The last piece of a robot arm: tools bolt to its front, and a force sensor holds it from behind. 3,000 a year.

- The front follows ISO 9409-1-50-4-M6: spigot 63 mm, recess 31.5 mm, four M6 on a 50 mm circle, one 6 mm dowel hole. Datum: this face, z = 0, inward positive.
- The sensor's disc is 5 mm thick and starts at z = 16.6. Only its middle, 29 mm across, may be touched. It has an 8 mm bore, four M4 clearance holes on a 20 mm circle at 45°, 135°, 225° and 315°, and two 4 mm dowels on that circle at 90° and 180°, standing out 5 mm.
- The fixed sensor body, 75 mm across, comes as near as z = 13.0. A 1.5 mm O-ring lies between at 70 mm inner diameter, on a body step at z = 13.8.
- Load: 28 Nm of twist and 28 Nm of tilt at peak. Grinding dust and splashes.

All force must pass through the sensor's middle, so the flange touches it only with a hub 29 mm across and 4 mm high. The 75 mm disc behind the tool face ends at z = 12.6. That leaves 0.4 mm to the body and presses the O-ring to 1.2 mm. The dowels centre the hub. They stand out 5 mm and so enter first; a stub of 7.9 mm, 4 mm long, follows them into the disc's bore with 0.05 mm of play all round.

The two dowels take the twist as a couple, over the 14.1 mm between them: 28 Nm / 14.1 mm = 1.98 kN each. Over 4 × 5 mm of hole that is 99 MPa, well within 6061-T6. Four M4 threads, 9.2 mm deep, hold the hub and stop 1.2 mm short of the tool recess. Tilt over the hub's edge pulls hardest on a screw 24.5 mm from it: 28 Nm × 24.5 mm / (24.5² + 2 × 14.5² + 4.5²) mm² = 0.66 kN, far below the 4 kN or so that a tightened M4 screw clamps with.

The M6 holes go 10.5 mm deep and leave 2.1 mm of metal behind them, so dust can't get into the sensor that way. Nearly everything is round, so the piece is turned, then drilled, tapped and reamed. The threaded holes are finished with a flat-bottomed drill: a common 118° point would leave only 0.2 mm of metal at the M4 holes and 0.6 mm at the M6 holes.

CAD program (OpenSCAD, mm):

```openscad
// Tool flange. The tool face lies at z = -99.6 and +z points inward: add 99.6 to get the brief's z.

$fn = 192;
eps = 0.01;

TOOL_FACE = 99.6;
SLIP = 0.05;
LEAD_IN = 0.5;
CORNERS = [45, 135, 225, 315];

// ISO 9409-1-50-4-M6
spigot_r = 31.5;
recess_r = 15.75;
depth = 6.5;
circle_r = 25;
dowel = 6;

// Sensor
r = 37.5;
back = -87;
dimple_r = 4;
ledge = -78;
flexure = 5;
hub_r = 14.5;
hub_fillet = 1;
hub_screws = 10;
pin_r = 4;

// Hub dowels
hub_dowel_d = 4;
hub_dowel_length = 10;
hub_dowel_angles = [90, 180];

hub = ledge - flexure;
step = depth - TOOL_FACE;

module circle_of(radius, angles, z = 0) {
    for (a = angles)
        rotate([0, 0, a]) translate([radius, 0, z]) children();
}

// Half the section of the flange, from [radius, z] points.
module tool_flange_profile() {
    polygon(concat(
        [
            [0, step + 0.5],
            [dimple_r, step + 0.5],
            [dimple_r, step - 0.3],
            [recess_r, step - 0.3],
            [recess_r, -TOOL_FACE + LEAD_IN],
            [recess_r + LEAD_IN, -TOOL_FACE],
            [spigot_r - LEAD_IN, -TOOL_FACE],
            [spigot_r, -TOOL_FACE + LEAD_IN],
            [spigot_r, step],
            [r - 1.5, step],
            [r, step + 1.5],
            [r, back - 0.3],
            [r - 0.3, back]
        ],
        [for (a = [270 : -7.5 : 180])
            [hub_r + hub_fillet + hub_fillet * cos(a), back + hub_fillet + hub_fillet * sin(a)]],
        [
            [hub_r, hub],
            [pin_r - SLIP, hub],
            [pin_r - SLIP, hub + 4 - LEAD_IN],
            [pin_r - SLIP - LEAD_IN, hub + 4],
            [0, hub + 4]
        ]
    ));
}

// Blind hole going up from z = 0, with a 90 degree countersink at its mouth.
module countersunk_hole(radius, depth) {
    translate([0, 0, -eps]) {
        cylinder(r = radius, h = depth + eps);
        cylinder(r1 = radius + LEAD_IN + eps, r2 = radius, h = LEAD_IN + eps);
    }
}

// Blind hole going down from z = 0.
module hole(radius, depth) {
    translate([0, 0, -depth]) cylinder(r = radius, h = depth + eps);
}

difference() {
    rotate_extrude() tool_flange_profile();
    circle_of(circle_r, CORNERS, -TOOL_FACE) countersunk_hole(3, 10.5);
    circle_of(circle_r, [180], -TOOL_FACE) countersunk_hole(dowel / 2, 7);
    circle_of(hub_screws, CORNERS, hub) hole(2, 9.2);
    circle_of(hub_screws, hub_dowel_angles, hub) hole(hub_dowel_d / 2, hub_dowel_length - flexure + 1);
}
```
